The far cheek of a robot's cast wrist has a large window, and behind it sits a motor. Close the window from inside, so that scraps of film and fingers stay out.

Coordinates in mm from the wrist's pivot, x forward, y up. The window's corners are (225, -68), (440, -110), (520, 20), (529, 110) and (225, 110), all well rounded. The cheek is flat round it, up to y = 204. A wall follows its lower and front edge through (180, -136), (440, -136), (503, -76), (543, 28) and (562, 168), then turns back towards (440, 234); the corner at (562, 168) is rounded at 80. M6 threads are at (207, -30), (207, 80) and (480, 140); a driver reaches them through the opposite cheek.

The motor stands 23 mm from the cheek and goes in afterwards. There is no load except shaking. Keep it light: it rides at the arm's tip. 300 a year.

Nothing presses on this cover, so a flat sheet is enough. It is laser-cut from 1.5 mm aluminium 5052-H32 and painted, with no bends. Sheet and screw heads together take about 5 mm of the 23 mm in front of the motor.

The outline follows the window and laps it by roughly 9 to 11 mm below and in front. It clears the casting's wall by 6 mm at the upper front corner, and by more elsewhere. At the rear it runs back to x = 175, which puts 32 mm of sheet behind the two rear screws. At the top it goes on to y = 200, past the third screw and just short of the cheek's edge.

The front corners have large radii, like the window's, so that the lap stays even round the bends. Three 6.6 mm holes match the threads with some play.

CAD program (CadQuery, mm):

```python
"""Wrist cover."""

import cadquery as cq

CLEAR = {3: 3.4, 4: 4.5, 5: 5.5, 6: 6.6, 8: 9, 10: 11, 12: 13.5, 16: 17.5, 20: 22, 24: 26}  # ISO 273

WRIST_COVER_T, WRIST_COVER_SCREWS = 1.5, [(207, -30), (207, 80), (480, 140)]  # the cover lines the far cheek; the driver comes through the near window

# rounded corners (x, y, r), counter-clockwise
nodes = [(175, -68, 15), (445, -120, 110), (528, 16, 200), (545, 160, 30), (490, 200, 15), (320, 200, 40), (175, 98, 15)]

part = cq.Workplane("XY").polyline([(x, y) for x, y, r in nodes]).close().extrude(WRIST_COVER_T)
for x, y, r in nodes:
    part = part.edges(cq.selectors.NearestToPointSelector((x, y, WRIST_COVER_T / 2))).fillet(r)

result = (
    part.faces(">Z")
    .workplane(origin=(0, 0, 0))
    .pushPoints(WRIST_COVER_SCREWS)
    .hole(CLEAR[6])
)
```
